At the tip of each drone arm one piece must carry the motor, house its speed controller and grip the arm's tube, 600 a year, in rain and salt spray. Taking the crossing of motor axis and tube axis as datum, the tube (30 mm outside, 27 mm bore) comes from inboard and ends 15 mm outboard, with a 3.1 mm hole in its side at 2 mm; the motor's foot, with M4 threads at ±14 mm along and ±22.5 mm across, sits on a 2 mm cover whose top is 32 mm up; two M3 screws also hold the cover, 51 mm inboard and 13 mm to each side. The controller, 58 x 36 x 11 mm, needs cooling and has its motor socket 22.5 mm inboard and its leads at the outboard end, coming from the tube; a lamp cap with a 29.7 mm spigot, 4 mm long, closes the outboard end, held by two M2.5 screws 23 mm below the tube's axis and 4.1 mm to each side, and the motor lifts with 117 N and turns with up to 3 N m.

The controller's heat has to reach the air, so this is milled 6061, with the controller bedded on a 1.5 mm floor. The case is 44 mm wide and swells to 54 mm at the motor, where the screws pass outside the pocket with 2 mm of wall on each side.

Below it a 36 mm barrel takes the tube for 45 mm, up to a shoulder at 15 mm. The motor's axis falls within that length, 7.5 mm from its middle, so thrust puts only 0.9 N m on the grip. A slit underneath is closed by two M4 screws in ears, and a cross slit parts the clamp into two bands that tighten separately. The slit underneath runs on past the tube's end, so that the outboard band can close too; left open, it would have a gap of 1.5 x 16 mm there, through which spray reaches the leads and the controller. It is therefore filled from the tube's end to the lamp cap once the screws are tight, with neutral-cure silicone, which gives off no acid beside the controller, and is filled afresh whenever the clamp has been opened. An M3 thread in the side takes the screw that stops the tube turning. A 22 mm wide opening leads the cables up from the tube, and the outboard end is bored 4.5 mm deep for the lamp's spigot.

The part in CadQuery (millimetres):

```python
"""Pod."""

import cadquery as cq

CLEAR = {4: 4.5}  # clearance holes
TUBE_D, TUBE_WALL = 30, 1.5
TUBE_SEAT = 30.05
TUBE_BORE = TUBE_D - 2 * TUBE_WALL
EDGE = 0.5  # lead-in chamfers
POD_X, POD_W, POD_CORNER = (-55, 35), 44, 5
POD_WAIST, POD_WAIST_W, POD_WAIST_RUN = 19, 54, 8
CASE_Z = (16, 30)
POCKET_X, POCKET_W, POCKET_FLOOR, POCKET_CORNER = (-47, 32), 36.4, 17.5, 5.5
BARREL_D, BARREL_X, EAR_W, EAR_Z, EAR_FILLET, POD_SLIT = 36, -30, 15, -28, 4, 1.5
PINCH_XS, PINCH_Z = (-19, 9), -23
CROSS_SLIT_X, CROSS_SLIT_W, CROSS_SLIT_Z = sum(PINCH_XS) / 2, 2, -6  # it parts the clamp into two bands
TUBE_END, LOCK_X, LENS_SEAT_L = 15, 2, 4.5  # the tube's shoulder, its lock screw and the lens's seat
WAY_X, WAY_W = (12, 31), 22  # the leads' way from tube to case; they pass 3 clear of its tumbled edges
MOTOR_SCREWS = [(sx * 14, sy * 22.5) for sx in (1, -1) for sy in (1, -1)]
LID_SCREWS = [(-51, 13), (-51, -13)]
LENS_SCREWS = [(4.1, -23), (-4.1, -23)]
LENS_SCREW_DEPTH = 8


def pod_outline():
    half, waist = POD_W / 2, POD_WAIST_W / 2
    side = [(POD_X[0], half), (-POD_WAIST - POD_WAIST_RUN, half), (-POD_WAIST, waist), (POD_WAIST, waist), (POD_WAIST + POD_WAIST_RUN, half), (POD_X[1], half)]
    points = [*[(x, -y) for x, y in side], *side[::-1]]
    return cq.Sketch().polygon([*points, points[0]]).vertices().fillet(POD_CORNER)


def pocket(xs, width, floor):
    return (
        cq.Workplane("XY", origin=(sum(xs) / 2, 0, floor))
        .box(xs[1] - xs[0], width, CASE_Z[1], centered=(True, True, False))
        .edges("|Z")
        .fillet(POCKET_CORNER)
    )


def barrel():
    """The clamp under the case, seen along the arm: a barrel and the ears of its pinch screws."""
    r, length = BARREL_D / 2, POD_X[1] - BARREL_X
    ears = cq.Workplane("XY", origin=(BARREL_X, 0, EAR_Z)).box(length, EAR_W, -EAR_Z, centered=(False, True, False))
    return (
        cq.Workplane("YZ", origin=(BARREL_X, 0, 0))
        .moveTo(-r, CASE_Z[0])
        .lineTo(-r, 0)
        .threePointArc((0, -r), (r, 0))
        .lineTo(r, CASE_Z[0])
        .close()
        .extrude(length)
        .union(ears)
        .edges("|X")
        .edges(cq.selectors.BoxSelector((BARREL_X, -EAR_W, EAR_Z + 1), (POD_X[1], EAR_W, -1)))
        .fillet(EAR_FILLET)
    )


def tube_bore():
    bore, seat = TUBE_BORE / 2, TUBE_SEAT / 2
    lens_seat = POD_X[1] - LENS_SEAT_L
    return (
        cq.Workplane("XY")
        .polyline([
            (BARREL_X, 0),
            (BARREL_X, seat + EDGE),
            (BARREL_X + EDGE, seat),
            (TUBE_END, seat),
            (TUBE_END, bore),
            (lens_seat, bore),
            (lens_seat, seat),
            (POD_X[1] - EDGE, seat),
            (POD_X[1], seat + EDGE),
            (POD_X[1], 0),
        ])
        .close()
        .revolve(360, (0, 0, 0), (1, 0, 0))
    )


pod = (
    cq.Workplane("XY", origin=(0, 0, CASE_Z[0]))
    .placeSketch(pod_outline())
    .extrude(CASE_Z[1] - CASE_Z[0])
    .union(barrel())
    .cut(pocket(POCKET_X, POCKET_W, POCKET_FLOOR))
    .cut(pocket(WAY_X, WAY_W, 0))
    .cut(tube_bore())
)

# filled with silicone from the tube's end to the lamp cap, once the screws are tight
slit = cq.Workplane("XY", origin=(0, 0, EAR_Z)).box(4 * POD_X[1], POD_SLIT, -EAR_Z, centered=(True, True, False))
cross_slit = cq.Workplane("XY", origin=(CROSS_SLIT_X, 0, CROSS_SLIT_Z + EAR_Z)).box(
    CROSS_SLIT_W, BARREL_D, -EAR_Z, centered=(True, True, False)
)
pod = pod.cut(slit).cut(cross_slit)

lock = cq.Workplane("XZ", origin=(0, -BARREL_D / 2, 0)).pushPoints([(LOCK_X, 0)]).circle(3 / 2).extrude(-BARREL_D / 2)
pod = pod.cut(lock)

top = cq.Workplane("XY", origin=(0, 0, CASE_Z[1]))
pod = pod.copyWorkplane(top).pushPoints(MOTOR_SCREWS).hole(CLEAR[4])
pod = pod.copyWorkplane(top).pushPoints(LID_SCREWS).hole(3)

pinch = [(x, PINCH_Z) for x in PINCH_XS]
pod = pod.cut(cq.Workplane("XZ").pushPoints(pinch).circle(CLEAR[4] / 2).extrude(EAR_W))
pod = pod.cut(cq.Workplane("XZ").pushPoints(pinch).circle(4 / 2).extrude(-EAR_W))

lens = cq.Workplane("YZ", origin=(POD_X[1], 0, 0)).pushPoints(LENS_SCREWS).circle(2.5 / 2).extrude(-LENS_SCREW_DEPTH)
pod = pod.cut(lens)

result = pod
```
